- Lower plate of a six-rotor aircraft's hub. It ties six arms together and carries a circuit board above and two rails below.
- Datum: hub centre, x aft.
- Arms at 30°, 90°, 150°, 210°, 270° and 330°. Each is held by two clamps, 34 mm wide and 6 mm thick, at radii 44 and 70 mm. M3 through bolts stand 13.5 mm to each side of the arm's axis.
- One M3 locating screw per arm, at radius 57 mm, screwed in from below.
- Board: 68 mm round, four M3 screws from above at radius 28 mm, at 30°, 150°, 210° and 330°.
- Rails: 15 mm wide boxes along x at y = ±70 mm, each held by M3 screws from below at x = ±24 mm.
- Load: 15 N upward on each arm at radius 330 mm.
- Dry outdoor use. One needed, once.

Each arm's thrust becomes a couple between its two clamps: 15 × 286 / 26 = 165 N at the outer one. The plate has to carry that to the bolts and hold the six arms in one plane. For a single piece, I rout it from 2 mm phenolic laminate, which needs no tooling.

The outline follows the loads. A 60 mm radius disc joins six lobes, each 36 mm wide and reaching 77 mm out, which leaves 4.5 mm from bolt centre to the lobe's side. Two of the arms lie over the rails, so there the lobe widens to 59 mm to take the rail screws at ±24 mm.

The 24 clamp bolts pass through plain 3.2 mm holes. The other 14 screws must hold in the plate itself, and 2 mm of laminate gives an M3 thread only four turns. Those holes are 4.2 mm, for pressed-in steel nuts. A 40 mm eye opens the middle and leaves about 6 mm of sheet inside the board's nut holes.

CAD program (OpenSCAD, mm):

```openscad
// Hub bottom plate.

$fn = 96;

M3_CLEAR = 3.2;
PLATE = 2;
ARM_ANGLES = [30, 90, 150, 210, 270, 330];
HUB_PEG_R = 57;
CLAMP_BOLT = 13.5;
HUB_CLAMPS = [44, 70];
HUB_R = 77;
HUB_WEB_R = 60;
HUB_LOBE_W = 36;
HUB_RAIL_LOBE_W = 59;
HUB_EYE_D = 40;
PRESS_NUT_HOLE = 4.2;
BOARD_HOLE_R = 28;
BOARD_HOLE_ANGLES = [30, 150, 210, 330];
RAIL_Y = 70;
UPPER_BOLTS = [-24, 24];
SIDES = [-1, 1];
CORNER_R = 3;

module hub_bolts() {
    for (a = ARM_ANGLES, r = HUB_CLAMPS, s = SIDES)
        rotate(a) translate([r, s * CLAMP_BOLT]) circle(d = M3_CLEAR);
}

module board_holes() {
    for (a = BOARD_HOLE_ANGLES)
        rotate(a) translate([BOARD_HOLE_R, 0]) circle(d = PRESS_NUT_HOLE);
}

module hub_pegs() {
    for (a = ARM_ANGLES)
        rotate(a) translate([HUB_PEG_R, 0]) circle(d = PRESS_NUT_HOLE);
}

module rail_screws() {
    for (x = UPPER_BOLTS, s = SIDES)
        translate([x, s * RAIL_Y]) circle(d = PRESS_NUT_HOLE);
}

module lobes() {
    circle(r = HUB_WEB_R, $fn = 360);
    for (a = ARM_ANGLES)
        rotate(a) translate([0, -HUB_LOBE_W / 2]) square([HUB_R, HUB_LOBE_W]);
    square([HUB_RAIL_LOBE_W, 2 * HUB_R], center = true);
}

module outline() {
    // round the lobe tips, after filling the corners where lobes meet the web
    offset(r = CORNER_R) offset(delta = -CORNER_R)
        offset(r = -CORNER_R) offset(delta = CORNER_R)
            lobes();
}

linear_extrude(height = PLATE)
    difference() {
        outline();
        circle(d = HUB_EYE_D, $fn = 180);
        hub_bolts();
        board_holes();
        hub_pegs();
        rail_screws();
    }
```
